When a gripper goes onto the robot's tool flange, something has to centre it before the screws go in. Both sides have only a recess, so a loose centring piece is needed between them.

Take the joint face as datum. The flange's recess is 100 mm H7 and 8 mm deep. The gripper's plate has one of 100 mm H7, 7 mm deep, with a 60 mm hole beyond it. The two faces must close fully on each other.

During fitting the piece may carry the weight of a tool of up to 175 kg. After that, screws and a dowel take the load. Its own mass counts against the robot's payload. Tools are changed often, by hire staff, with wet hands and no puller. One per robot, 300 a year.

Hire staff must get it in and out by hand, so it slides: 99.96 mm across in both 100 mm recesses. It reaches 7.8 mm into the flange and 7 mm into the plate. That is 0.2 mm less than the two recesses together, so the faces always close. Chamfers of 0.8 mm at both ends help it in when it is offered up askew.

They don't keep it from wedging further in. With 0.04 mm of play over 7 mm of depth, it jams at a tilt of a third of a degree, and wet hands have only 7 mm of smooth rim to pull on. A plain ring can so stick in the recess, and would miss the need to get it out by hand. That is why it has three M12 threads right through, evenly spaced on an 80 mm circle, with 4 mm of wall on either side: three of the tool's own M12 screws, turned in evenly, push it off the recess's floor. In the flange that floor has nine sunk screw heads on a 76 mm circle, so the piece goes in turned until no head shows through its threads, and the screws press on the solid floor between them. If it has turned in use and sticks there, they press on the heads, only 0.5 mm deeper, and still push it off. The plate's floor has no heads, so there any turn will do.

Aluminium would be lighter, but its edges bruise, and a bruised edge sticks in the recess. C45 steel lasts, if it is kept oiled against rust.

To win back mass I make it a ring with a 60 mm bore, to match the hole in the plate. With its threads it weighs about 0.55 kg, where a full disc would weigh 0.9. Strength is no question: 1.7 kN on 100 × 7 mm is 2.5 MPa. It is turned from tube, so little is cut away.

The part in CadQuery (millimetres):

```python
"""Pilot."""

import cadquery as cq

PILOT_SECTION = [(30, -7.8), (49.2, -7.8), (49.98, -7), (49.98, 6.2), (49.2, 7), (30, 7)]

result = (
    cq.Workplane("XZ")
    .polyline(PILOT_SECTION)
    .close()
    .revolve(360, (0, 0), (0, 1))
    .faces(">Z")
    .workplane(origin=(0, 0, 7))
    .polarArray(40, 0, 360, 3)
    .hole(12)  # three of the tool's screws push it out here
)
```
